Design the cover that closes the underside of a small servo, 40.5 × 20 mm with 2 mm corners. Take z from the servo's base and x from mid-length toward the lead.

The metal case above begins at z = 3. It has a 17.1 mm bore at x = -10, and from x = -0.8 to the lead-end wall a bay 16.6 mm wide. A seal cord in the case's rim needs a flat face to press on. Four 2 mm screws enter from below at x = ±17.6, y = ±7.35. Their heads, 4 mm across and 1.4 high, may not stand below the base; each is seated with 90 N and has a 2 × 0.5 mm O-ring.

A circuit board has its underside at z = 3.5 and must be held up against its seats. Motor tags reach down to z = 2.5. Just inside the lead-end wall a rubber tongue, 6.6 mm wide, hangs to z = 2. Expect splashes and grit; we build 20,000 a year.

Glass-filled nylon, injection moulded, gives the seal face, screw seats and board supports in one shot, which suits 20,000 a year.

The corners are cut back 1.5 mm in height, so the 1.4 mm heads end 0.1 mm inside the base. Each ring sits in a 2.8 mm recess and is squeezed on the screw's shank by 0.1 mm. The head therefore still bears on solid nylon: 90 N on 6.4 mm² is 14 MPa.

A tray leaves a 1.2 mm floor and clears the motor's tags by 1.3 mm. It runs up to the lead-end wall, so the rubber tongue hangs behind the rim. A curved spigot enters the motor's bore with 0.05 mm of radial play and, with the screws, locates the cover. Two side spigots carry small pads up to z = 3.54. They overlap the board by 0.04 mm, and so press it lightly against its seats.

CAD program (FreeCAD, mm):

```python
"""Bottom cover."""

import FreeCAD as App
import Part
from FreeCAD import Vector

CASE_L, CASE_W, CASE_R = 40.5, 20, 2
BOTTOM_SEAM = 3
WALL = 1.2  # of the mouldings
MOTOR_X = -10
SCREW_X, SCREW_Y = 17.6, 7.35  # case screws
CASE_SCREWS = [(sx * SCREW_X, sy * SCREW_Y) for sx in (-1, 1) for sy in (-1, 1)]
CASE_SCREW_CLEAR = 2.2
CASE_WALL = 1.7
MOTOR_BORE = 17.1
CORNER_Z, CORNER_X, CORNER_Y, BASE_EDGE = 1.5, 15.5, 5.2, 0.6
TRAY_ENDS, TRAY_W = (-17.9, CASE_L / 2 - CASE_WALL), 15.3
SPIGOT_T, SPIGOT_PLAY, SPIGOT_ENDS, SPIGOT_TOP = 0.8, 0.05, (6.5, 14), 3.3
BOARD_PAD_L, BOARD_PRESS = 2, 0.04  # on each side spigot; it springs the board against its seats
SCREW_SEAL_SEAT = 2.8
SCREW_SEAL_DEPTH = 0.6
BOARD_Z = 3.5


def block(length, width, height, x, y, z):
    """Box centred on (x, y), standing on z."""
    return Part.makeBox(length, width, height, Vector(x - length / 2, y - width / 2, z))


def rounded_block(length, width, height, radius, x, y, z):
    """Box centred on (x, y), standing on z, with rounded upright edges."""
    box = block(length, width, height, x, y, z)
    upright = [e for e in box.Edges if abs(e.CenterOfMass.z - z - height / 2) < 1e-4]
    return box.makeFillet(radius, upright)


def four_corners(x, y):
    return [(sx * x, sy * y) for sx in (-1, 1) for sy in (-1, 1)]


cover = rounded_block(CASE_L, CASE_W, BOTTOM_SEAM, CASE_R, 0, 0, 0)
cover = cover.makeFillet(BASE_EDGE, [e for e in cover.Edges if abs(e.CenterOfMass.z) < 1e-4])

# Corners cut back for the screw heads
for x, y in four_corners(CORNER_X + 5, CORNER_Y + 5):
    cover = cover.cut(rounded_block(10, 10, CORNER_Z, 1.9, x, y, 0))

# Tray, which clears the parts under the board
tray_h = BOTTOM_SEAM - WALL
tray = block(TRAY_ENDS[1] - TRAY_ENDS[0], TRAY_W, tray_h, sum(TRAY_ENDS) / 2, 0, WALL)
for x, y in four_corners(CORNER_X - WALL + 5, CORNER_Y - WALL + 5):
    tray = tray.cut(rounded_block(10, 10, tray_h, 2.6, x, y, WALL))
sharp_corners = []
for e in tray.Edges:
    c = e.CenterOfMass
    on_side = abs(abs(c.y) - TRAY_W / 2) < 1e-4
    on_end = min(abs(c.x - end) for end in TRAY_ENDS) < 1e-4
    if abs(c.z - WALL - tray_h / 2) < 1e-4 and (on_side or on_end):
        sharp_corners.append(e)
tray = tray.makeFillet(0.6, sharp_corners)
cover = cover.cut(tray)

# Spigots that enter the middle case, with the pads that hold the board
spigot, pitch = MOTOR_BORE / 2 - SPIGOT_PLAY, CASE_W - 2 * (CASE_WALL + 2 * SPIGOT_PLAY) - SPIGOT_T
spigot_h = SPIGOT_TOP - WALL
spigot_x = sum(SPIGOT_ENDS) / 2
motor_base = Vector(MOTOR_X, 0, WALL)
ring = Part.makeCylinder(spigot, spigot_h, motor_base)
ring = ring.cut(Part.makeCylinder(spigot - SPIGOT_T - 0.1, spigot_h, motor_base))
ring = ring.cut(block(MOTOR_BORE, MOTOR_BORE, spigot_h, MOTOR_X + MOTOR_BORE / 2, 0, WALL))
sides = [block(SPIGOT_ENDS[1] - SPIGOT_ENDS[0], SPIGOT_T, spigot_h, spigot_x, s * pitch / 2, WALL) for s in (-1, 1)]
cover = cover.multiFuse([ring] + sides).removeSplitter()
cover = cover.makeChamfer(0.15, [e for e in cover.Edges if e.CenterOfMass.z > SPIGOT_TOP - 1e-3])

pad_h = BOARD_Z + BOARD_PRESS - BOTTOM_SEAM
pads = [block(BOARD_PAD_L, SPIGOT_T - 0.2, pad_h, spigot_x, s * (pitch - 0.2) / 2, BOTTOM_SEAM) for s in (-1, 1)]
cover = cover.multiFuse(pads).removeSplitter()

# Screw holes with seats for their sealing rings
for x, y in CASE_SCREWS:
    base = Vector(x, y, CORNER_Z)
    cover = cover.cut(Part.makeCylinder(SCREW_SEAL_SEAT / 2, SCREW_SEAL_DEPTH, base))
    cover = cover.cut(Part.makeCylinder(CASE_SCREW_CLEAR / 2, BOTTOM_SEAM - CORNER_Z, base))

result = cover.removeSplitter()
Part.show(result)
```
